At the rear of a brass crawler body, one piece has to carry the tether's socket and lead its wires inside, watertight. Heights count from the body's axle line. The rear face has M5 threads at ±28 mm, at heights 20 and −4, and a 10.5 mm wire hole at height 19. The socket's axis leaves the face at height 17 and points 12 degrees down, so that the tether runs to the floor. The socket has an M20 x 1.5 stub 13 mm long and a 29 mm flange. Its coupling ring, 18 to 42 mm beyond that flange's seat, is turned by hand between rear tyres that stand 150 mm apart and end 93 mm behind the face. The tether can pull 150 N in any direction, 205 mm beyond the seat. Quantity: 100 a year, for use under water.

I make it of brass like the body, so that the wet joint between them has no galvanic couple, and mill it from solid.

A 70 mm wide flange takes the four screws in 10 mm counterbores. From it a round neck, 36 mm across, follows the tilted axis to 58 mm. This puts the coupling ring about 74 to 98 mm behind the body, level with the backs of the tyres, where fingers reach it.

A downward pull tips the flange about its lower edge with 150 N × 263 mm = 39 N m. The upper two M5 screws lie 33.5 mm above that edge and take up to 590 N each. At the thread the neck still has 8 mm of wall.

The M20 thread is 14 mm deep, so the socket's flange seats before its stub bottoms. A 12.5 mm bore carries the wires through. An O-ring groove in each end face, one round the wire hole and one under the socket's flange, closes both joints.

The model, in OpenSCAD:

```openscad
// Tail piece. z counts up from the body's axle line, and y rearward from the body's middle: its rear face lies at y = 152.

$fn = 96;
eps = 0.01;

SIDES = [1, -1];
PITCH = 1.5;  // fine thread of the socket
CLEARANCE = 5.5;
GROOVE_W = 2.1;
GROOVE_DEEP = 1.15;
BODY_L = 304;
TAIL_Z = 17;
TAIL_DROOP = 12;
TAIL_L = 58;
TAIL_D = 36;
TAIL_FLANGE = 16;
TAIL_SPOTS = [for (s = SIDES, z = [20, -4]) [s * 28, z]];
TAIL_SEAT = 6.5;

// The holes and grooves go down from a face at z = 0.

module drill(d, depth) {
    translate([0, 0, -depth]) cylinder(d = d, h = depth + eps);
}

// A blind thread, with its core hole two pitches deeper.
module tap(d, depth) {
    drill(d, depth);
    drill(d - PITCH, depth + 2 * PITCH);
}

// A hole for a screw, whose head seats at z = 0.
module counterbore(depth, head_d, head_room) {
    drill(CLEARANCE, depth + eps);
    cylinder(d = head_d, h = head_room);
}

// A rectangle about x = 0 from y0 to y1.
module rounded(width, y0, y1, radius) {
    offset(r = radius)
        translate([-width / 2 + radius, y0 + radius])
            square([width - 2 * radius, y1 - y0 - 2 * radius]);
}

// An O-ring's groove; d is the middle of the ring.
module groove(d) {
    translate([0, 0, -GROOVE_DEEP])
        linear_extrude(GROOVE_DEEP + eps)
            difference() {
                circle(d = d + GROOVE_W);
                circle(d = d - GROOVE_W);
            }
}

// A place on the tail's drooping axis, with z pointing out along it.
module on_tail(along) {
    translate([0, BODY_L / 2, TAIL_Z])
        rotate([-90 - TAIL_DROOP, 0, 0])
            translate([0, 0, along])
                children();
}

// middles of the O-rings at both ends of the tail piece
TAIL_RING_D = 18;
SOCKET_RING_D = 24.5;
SOCKET_THREAD = 20;
SOCKET_STUB = 13;

module flange() {
    difference() {
        translate([0, BODY_L / 2 + 2 * TAIL_FLANGE, 0])
            rotate([90, 0, 0])
                linear_extrude(2 * TAIL_FLANGE)
                    rounded(70, -13.5, 39, 8);
        on_tail(TAIL_FLANGE)
            translate([-50, -50, 0]) cube(100);
    }
}

difference() {
    union() {
        flange();
        on_tail(TAIL_FLANGE - 1)
            cylinder(d = TAIL_D, h = TAIL_L - TAIL_FLANGE + 1);
    }
    on_tail(TAIL_L) {
        tap(SOCKET_THREAD, SOCKET_STUB + 1);
        drill(12.5, TAIL_L + 3);
        groove(SOCKET_RING_D);
    }
    for (p = TAIL_SPOTS)
        translate([p[0], BODY_L / 2 + TAIL_SEAT, p[1]])
            rotate([-90, 0, 0])
                counterbore(TAIL_SEAT, 10, TAIL_FLANGE + 3);
    translate([0, BODY_L / 2, TAIL_Z])
        rotate([90, 0, 0])
            groove(TAIL_RING_D);
}
```
